- 500,000 a year: the face of a three-key car fob. It guides the keys, gives the thumb a resting place and presses the keypad's seal.
- Datum: back of fob z = 0, seam z = 6, y toward the wide end. Stay below z = 14.
- Seam outline: R8 at (±9.5, 16.5), R10 at (±3.5, -15.5), joined by R52 sides and R38 and R23 ends.
- Rear shell: seven barbs, 7 wide, reach 0.3 past a line 1.5 inside the outline, z 6.6 to 7.9. They stand at y = -22, -5 and 13 each side, and mid wide end. A locating lip, 1.55 to 2.4 inside the outline, rises to z = 6.6. Lip and barbs leave the middle 11 of the narrow end free for the ring slot's wall.
- Keypad: mat top z = 7.8, board clamped through it. Keys Ø10.5 at (-7.3, 14); 11.5 x 10.5 at (7.3, 14), long in y; 11.5 x 6.5 at (-7.3, -3.7), 65° from x.
- Seal line: R4.2 at (±9.5, 16.5), R4 at (±7.2, -13), joined by R48.2, R34.2 and R100.
- Ring slot 7.5 x 3.6 at (0, -21.5).
- 100 N thumb, 50 N ring.
- No lifters in the mould.

The barbs need sockets inside the rim, and without lifters those must strip off the core. I make them 0.25 mm deep, in injection-moulded PC-ABS that can spring outward. The barbs press on the socket floors with their last 0.05 mm.

The face is crowned and peaks at z = 12. A thumb recess beside the slanted key has its floor at z = 9.7, and the 1.5 mm wall follows it inside, which leaves 0.4 mm over the mat.

Each key opening has 0.25 mm of play a side at the mat and widens by 1° of draft. Collars reach down to z = 8.8 to guide the keys. The openings are dished, so a thumb can reach keys that lie just under the face.

A 1 mm rib follows the seal line down to the mat. Six spurs go 0.25 mm lower and clamp the board through the rubber.

The wall round the ring slot is solid out to the end. I estimate 26 MPa in the rim under the thumb's 100 N, which is acceptable only briefly.

The part in CadQuery (millimetres):

```python
"""Front shell."""

import cadquery as cq
from math import acos, atan2, cos, radians, sin, tan

HEAD_X, HEAD_Y, HEAD_CORNER_R, HEAD_R = 9.5, 16.5, 8, 38
TAIL_X, TAIL_Y, TAIL_CORNER_R, TAIL_R = 3.5, -15.5, 10, 23
SIDE_R = 52
BODY_CORNERS = [(TAIL_X, TAIL_Y, TAIL_CORNER_R, SIDE_R), (HEAD_X, HEAD_Y, HEAD_CORNER_R, HEAD_R),
                (-HEAD_X, HEAD_Y, HEAD_CORNER_R, SIDE_R), (-TAIL_X, TAIL_Y, TAIL_CORNER_R, TAIL_R)]
THICK, SEAM_Z, WALL, EDGE_R = 12, 6, 1.5, 4
SKIN_DRAFT, RIB_DRAFT, ROOT_R = 3, 1, 0.3
SPAN, CROWN_DROP, CROWN_R = 42, 2.5, 200  # the face drops across a span wider than the body, and is an arc along it
RECESS_CORNERS = [(6.5, -23, 7, 56), (8.5, -1.5, 7, 66), (-2.5, -20.5, 7, 30)]
RECESS_Z, RECESS_COVE, RECESS_BLEND = 9.7, 3, 1
SLOT_Y, SLOT_L, SLOT_W, SLOT_WALL, SLOT_EDGE_R = -21.5, 7.5, 3.6, 1.2, 0.5
NOTCH_FROM_X = 5.5
KEY_X, KEY_Y, KEY_D, DISH_D, DISH_DEPTH = 7.3, 14, 10.5, 13.5, 1
KEYS = {"lock": ((-KEY_X, KEY_Y), 90, (KEY_D, KEY_D), (DISH_D, DISH_D, DISH_DEPTH)),
        "unlock": ((KEY_X, KEY_Y), 90, (11.5, KEY_D), (15, DISH_D, DISH_DEPTH)),
        "panic": ((-7.3, -3.7), 65, (11.5, 6.5), (17, 7.5, 1.5))}
KEY_PLAY = 0.25
DISH_RISE = 0.1
DISH_BLEND = 0.5
PLAY = 0.1
LIP_IN = 2.4
LIP_TOP = 6.6
LIP_BREAK = 2 * NOTCH_FROM_X
BARB_YS, BARB_W, BARB_T, BARB_LAND, BARB_TOP = (-22, -5, 13), 7, 1.2, 0.2, 7.9
BARB_RAMP = 25
BARB_CATCH = 50
SOCKET_DEPTH, SOCKET_R, SOCKET_LEAD = 0.25, 0.3, 0.12
BAY_INSET, BAY_TAIL_X, BAY_TAIL_Y, BAY_CORNER_R, BAY_TAIL_R = 3.8, 7.2, -13, 4, 100
BAY_CORNERS = [(BAY_TAIL_X, BAY_TAIL_Y, BAY_CORNER_R, SIDE_R - BAY_INSET),
               *[(x, y, corner - BAY_INSET, side - BAY_INSET) for x, y, corner, side in BODY_CORNERS[1:3]],
               (-BAY_TAIL_X, BAY_TAIL_Y, BAY_CORNER_R, BAY_TAIL_R)]
RIB, BAY_WALL_IN, GROOVE_Z = 1, 0.9, 3
HOLD_YS, HOLD_SQUEEZE = (-12, 5), 0.25
BOARD_Z, BOARD_T, BOARD_IN, MAT_T = 5.8, 1, 0.35, 1
COLLAR_Z = 8.8
COLLAR_T = 1.2
MAT_Z = BOARD_Z + BOARD_T
MAT_TOP = MAT_Z + MAT_T


def outline(corners):
    """Round corners, joined by tangent arcs."""
    def draw(growth, z):
        sides = []
        for (*start, start_r, side_r), (*end, end_r, _) in zip(corners, corners[1:] + corners[:1]):
            start, end = cq.Vector(*start), cq.Vector(*end)
            chord, near, far = end - start, side_r - start_r, side_r - end_r
            turn = acos((chord.Length ** 2 + near ** 2 - far ** 2) / (2 * chord.Length * near))
            heading = atan2(chord.y, chord.x) + turn
            hub = start + cq.Vector(cos(heading), sin(heading)) * near
            sides.append([hub + (point - hub).normalized() * (side_r + growth)
                          for point in (start, (start + end) * 0.5, end)])
        wire = cq.Workplane(origin=(0, 0, z)).moveTo(sides[0][0].x, sides[0][0].y)
        for (_, middle, end), (following, *_) in zip(sides, sides[1:] + sides[:1]):
            wire = wire.threePointArc(middle, end).tangentArcPoint(following, relative=False)
        return wire.close().val()
    return draw


def oblong(size, centre=(0, 0), direction=0):
    def draw(growth, z):
        r, x = size[1] / 2 + growth, (size[0] - size[1]) / 2
        along = (cos(radians(direction)), sin(radians(direction)), 0)
        plane = cq.Workplane(cq.Plane((*centre, z), along, (0, 0, 1)))
        if x == 0:
            return plane.circle(r).val()
        return (plane.moveTo(-x, -r).lineTo(x, -r).threePointArc((x + r, 0), (x, r))
                .lineTo(-x, r).threePointArc((-x - r, 0), (-x, -r)).close().val())
    return draw


BODY, BAY, RECESS = outline(BODY_CORNERS), outline(BAY_CORNERS), outline(RECESS_CORNERS)
SLOT = oblong((SLOT_L, SLOT_W), (0, SLOT_Y))
KEY_OUTLINES = {name: oblong(size, centre, direction) for name, (centre, direction, size, _) in KEYS.items()}


def drafted(draw, growth, z0, z1, angle=0):
    """An outline, grown all round and extruded from z0 to z1; it narrows by the angle on its way."""
    sections = [draw(growth, z0), draw(growth - (z1 - z0) * tan(radians(angle)), z1)]
    return cq.Workplane(obj=cq.Solid.makeLoft(sections, True))


def cut_and_round(solid, tool, radius):
    """Cut the tool from the solid, and round the edges where their faces meet."""
    old = cq.Compound.makeCompound(solid.edges().vals() + tool.edges().vals())
    return (solid.cut(tool).edges()
            .filter(lambda e: cq.Vertex.makeVertex(*e.positionAt(0.5).toTuple()).distance(old) > 1e-3)
            .fillet(radius))


def crown(height):
    """All that lies under a face which is curved both ways."""
    axis_z, half, edge_z = height - CROWN_R, SPAN / 2, height - CROWN_DROP
    return (cq.Workplane("XZ")
            .moveTo(-half, edge_z).spline([(0, height), (half, edge_z)], includeCurrent=True)
            .lineTo(half, 0).lineTo(-half, 0).close()
            .revolve(20, (0, axis_z), (1, axis_z))
            .rotate((0, 0, axis_z), (1, 0, axis_z), -10))


def dome(height, inset=0):
    """Half the body, rising from the seam; with an inset, the room inside it."""
    return (drafted(BODY, -inset, SEAM_Z, height + 1, SKIN_DRAFT)
            .intersect(crown(height - inset))
            .faces(">Z").edges().fillet(EDGE_R - inset))


def thumb_recess(growth=0):
    return drafted(RECESS, growth, RECESS_Z - growth, 2 * THICK).faces("<Z").edges().fillet(RECESS_COVE + growth)


def rib(length, centre, direction, crest_z, root_z):
    """A straight rib"""
    return drafted(oblong((length, RIB), centre, direction), 0, crest_z, root_z, -RIB_DRAFT)


def bay_wall(inset, crest_z, root_z, width=RIB):
    """A wall all round the bay"""
    return (drafted(BAY, -inset, crest_z, root_z, -RIB_DRAFT)
            .cut(drafted(BAY, -inset - width, crest_z, root_z, RIB_DRAFT)))


def slot_boss(to_z):
    """The wall round the ring slot, joined to the end wall"""
    def draw(growth, z):
        r = SLOT_W / 2 + SLOT_WALL + growth
        x, top = SLOT_L / 2 + SLOT_WALL + growth, SLOT_Y + r
        bottom = SLOT_Y + SLOT_WALL - SLOT_L - SLOT_W / 2 - growth
        return (cq.Workplane(origin=(0, 0, z))
                .moveTo(x, bottom).lineTo(x, top - r).tangentArcPoint((x - r, top), relative=False)
                .lineTo(r - x, top).tangentArcPoint((-x, top - r), relative=False)
                .lineTo(-x, bottom).close().val())
    return drafted(draw, 0, SEAM_Z, to_z, -RIB_DRAFT)


def barbs(root, reach, radius, play=0):
    """The barbs, or with play their sockets; root and reach are measured outward from the front rim's inner face"""
    nose_z, top, back = LIP_TOP + reach / tan(radians(BARB_CATCH)), BARB_TOP + play, -BARB_T - 3 * play
    ramp_z, path = nose_z + BARB_LAND + 3 * play, BODY(0, 0)
    along = path.tangentAt(0)
    outward = along.cross(cq.Vector(0, 0, 1))
    # From the seam upward: neck, holding face, round nose and ramp
    profile = (cq.Sketch()
               .polygon([(root, SEAM_Z), (0, LIP_TOP), (reach, nose_z), (reach, ramp_z),
                         (reach - (top - ramp_z) * tan(radians(BARB_RAMP)), top),
                         (back, top), (back - PLAY, GROOVE_Z), (WALL - LIP_IN, GROOVE_Z), (root, SEAM_Z)])
               .vertices(">X").fillet(radius))
    ring = (cq.Workplane(cq.Plane(path.startPoint() - outward * WALL, outward, along * -1))
            .placeSketch(profile).sweep(cq.Workplane(obj=path), transition="transformed"))
    width = BARB_W + 4 * play
    places = (cq.Workplane().pushPoints([(0, y) for y in BARB_YS]).rect(SPAN, width).extrude(THICK)
              .union(cq.Workplane().box(width, SPAN, THICK, centered=(True, False, False)))
              .cut(cq.Workplane().box(LIP_BREAK - 4 * play, SPAN, THICK, centered=(True, False, False))
                   .translate((0, -SPAN, 0))))
    return ring.intersect(places)


# The rib that presses the keypad's skirt into its groove
room = cut_and_round(dome(THICK, WALL), bay_wall(-RIB / 2, MAT_TOP, THICK), ROOT_R)
# Six spurs of it press into the mat, and so clamp the board on a wall of the rear shell
spurs = rib(2 * SPAN, (0, 0), 90, MAT_TOP - HOLD_SQUEEZE, THICK)
for y in HOLD_YS:
    spurs = spurs.union(rib(SPAN, (0, y), 0, MAT_TOP - HOLD_SQUEEZE, THICK))
room = room.cut(spurs.intersect(bay_wall(BOARD_IN, MAT_Z, THICK, BAY_WALL_IN + RIB - BOARD_IN)))
room = room.cut(thumb_recess(WALL)).cut(slot_boss(THICK))
# Collars that guide the keys
for key in KEY_OUTLINES.values():
    room = room.cut(drafted(key, KEY_PLAY + COLLAR_T, COLLAR_Z, THICK, -RIB_DRAFT))

shell = cut_and_round(dome(THICK), thumb_recess(), RECESS_BLEND)
# Ring slot
shell = cut_and_round(shell, drafted(SLOT, 0, SEAM_Z, THICK, -SKIN_DRAFT), SLOT_EDGE_R)
# Key openings, each in a dish that lies square to the face
face = crown(THICK)
for name, (centre, direction, size, (*dish, depth)) in KEYS.items():
    plumb = cq.Edge.makeLine(cq.Vector(*centre, SEAM_Z), cq.Vector(*centre, 2 * THICK))
    point = plumb.intersect(face.val()).Edges()[0].endPoint()
    normal = face.faces(">Z").val().normalAt(point)
    tangent = cq.Plane(point, cq.Vector(0, 1, 0).cross(normal), normal)
    sections = [oblong(across, direction=direction)(0, height)
                for height, across in ((-depth, size), (DISH_RISE, dish))]
    hollow = cq.Workplane(obj=cq.Solid.makeLoft(sections).moved(tangent.location))
    shell = cut_and_round(shell, hollow, DISH_BLEND)
    shell = shell.cut(drafted(KEY_OUTLINES[name], KEY_PLAY, MAT_TOP, THICK, -RIB_DRAFT))
shell = shell.cut(room)
# Sockets for the barbs, each with a lead-in
shell = shell.cut(barbs(SOCKET_LEAD, SOCKET_DEPTH, SOCKET_R, PLAY))

result = shell
```
